This panel closes the rear of an outdoor vehicle's tub and carries its controls. Its outer face is upright, then leans inward at 33° to the horizontal; the knee between the two is the datum. M5 threads stand 208 mm to each side of the middle, at 19 and 90 mm below the knee and 21 and 109 mm up the slope. A foam frame, up to 22 mm wide, seals behind the edges. Bumper brackets leave 440 mm of width at the foot, 109 mm below the knee; at the top, the deck's edge lies 106 mm inward. It must hold four 19 mm push buttons, an 80 mm fan (screws on 71.5 mm), a meter (cut-out 53 × 27 mm), a charging socket (22 mm hole, screws 40 mm apart) and a hand-turned isolator (64 mm plate, 12 mm shaft hole, screws on 36 mm, 52 mm deep). Rain hits it. Twenty a year.

One sheet with one bend covers both faces, so there is no seam at the knee to leak. I use 2 mm S235: stiff enough between its eight screws to press the foam evenly, and firm under a hand on the isolator. It is laser-cut, folded by 57° and powder-coated.

The panel is 438 mm wide, which leaves 1 mm a side at the brackets for both coats of paint. The slope is 125 mm long and ends 105 mm inward, just short of the deck.

The fan needs 80 mm of the 109 mm upright face, so it sits in the middle behind a 73 mm opening. The buttons go to its left in a block of two by two, 45 mm apart across and 35 mm down, to suit a gloved finger. Meter and charging socket share the right side, one above the other. The isolator gets the slope, where it faces the user's hand and its depth reaches into free space. All cut-outs lie inside the foam frame.

The model, in CadQuery:

```python
"""Control panel. The origin is on the ground below the vehicle's middle; x points to the right, y forward, z up. The knee lies at y = -350, z = 298."""

import math
import cadquery as cq

BODY_L, BODY_W = 700, 440
SHEET = 2  # the bend's inside radius is one thickness
WALL_X = BODY_W / 2
CLEARANCE = {3: 3.4, 4: 4.5, 5: 5.5, 6: 6.6, 8: 9}
PANEL_Y, PANEL_FOOT, KNEE_Z = BODY_L / 2, 189, 298
SLOPE, SLOPE_L = math.radians(33), 125
CONTROL_PANEL_X = WALL_X - 1  # its foot goes in between the bumper's brackets, with room for both coats
COVER_SCREW_X = 208
UPRIGHT_SCREWS_Z, SLOPE_SCREWS = (208, 279), (21, 109)
BUTTONS = [(x, z) for x in (-175, -130) for z in (269, 234)]
BUTTON_HOLE = 19.4
FAN_Z = 252
FAN_PITCH = 71.5
FAN_OPENING = 73
METER_AT = (143, 263)
METER_CUTOUT = (53, 27)
INLET_AT = (143, 226)
INLET_HOLE = 22
INLET_PITCH = 40
ISOLATOR_AT = (116, 49)
ISOLATOR_PITCH = 36
ISOLATOR_HOLE = 12


def corners(center, pitch):
    return [(center[0] + a * pitch / 2, center[1] + b * pitch / 2) for a in (-1, 1) for b in (-1, 1)]


def up_slope(y, z, length):
    return y + length * math.cos(SLOPE), z + length * math.sin(SLOPE)


UPRIGHT_FACE = cq.Workplane("XZ", origin=(0, -PANEL_Y, 0))
SLOPED_FACE = cq.Workplane(
    cq.Plane(origin=(0, -PANEL_Y, KNEE_Z), xDir=(1, 0, 0), normal=(0, -math.sin(SLOPE), math.cos(SLOPE)))
)

# the folded sheet, with its outside on the line from foot to knee to top
knee = (-PANEL_Y, KNEE_Z)
top = up_slope(*knee, SLOPE_L)
inner_knee = (-PANEL_Y + SHEET, KNEE_Z - SHEET * math.tan((math.pi / 2 - SLOPE) / 2))
inner_top = (top[0] + SHEET * math.sin(SLOPE), top[1] - SHEET * math.cos(SLOPE))

panel = (
    cq.Workplane("YZ")
    .polyline([(-PANEL_Y, PANEL_FOOT), knee, top, inner_top, inner_knee, (-PANEL_Y + SHEET, PANEL_FOOT)])
    .close()
    .extrude(CONTROL_PANEL_X, both=True)
)
panel = panel.edges("|X").edges(cq.selectors.NearestToPointSelector((0, *knee))).fillet(2 * SHEET)
panel = panel.edges("|X").edges(cq.selectors.NearestToPointSelector((0, *inner_knee))).fillet(SHEET)

meter = UPRIGHT_FACE.center(*METER_AT).rect(*METER_CUTOUT).extrude(-SHEET).edges("|Y").fillet(1)

panel = (
    panel.cut(meter)
    .copyWorkplane(UPRIGHT_FACE)
    .pushPoints([(s * COVER_SCREW_X, z) for s in (-1, 1) for z in UPRIGHT_SCREWS_Z])
    .circle(CLEARANCE[5] / 2)
    .cutBlind(-SHEET)
    .pushPoints(BUTTONS)
    .circle(BUTTON_HOLE / 2)
    .cutBlind(-SHEET)
    .pushPoints([(0, FAN_Z)])
    .circle(FAN_OPENING / 2)
    .cutBlind(-SHEET)
    .pushPoints(corners((0, FAN_Z), FAN_PITCH))
    .circle(CLEARANCE[4] / 2)
    .cutBlind(-SHEET)
    .pushPoints([INLET_AT])
    .circle(INLET_HOLE / 2)
    .cutBlind(-SHEET)
    .pushPoints([(INLET_AT[0] + s * INLET_PITCH / 2, INLET_AT[1]) for s in (-1, 1)])
    .circle(CLEARANCE[3] / 2)
    .cutBlind(-SHEET)
)

result = (
    panel.copyWorkplane(SLOPED_FACE)
    .pushPoints([(s * COVER_SCREW_X, v) for s in (-1, 1) for v in SLOPE_SCREWS])
    .circle(CLEARANCE[5] / 2)
    .cutBlind(-SHEET)
    .pushPoints([ISOLATOR_AT])
    .circle(ISOLATOR_HOLE / 2)
    .cutBlind(-SHEET)
    .pushPoints(corners(ISOLATOR_AT, ISOLATOR_PITCH))
    .circle(CLEARANCE[4] / 2)
    .cutBlind(-SHEET)
)
```
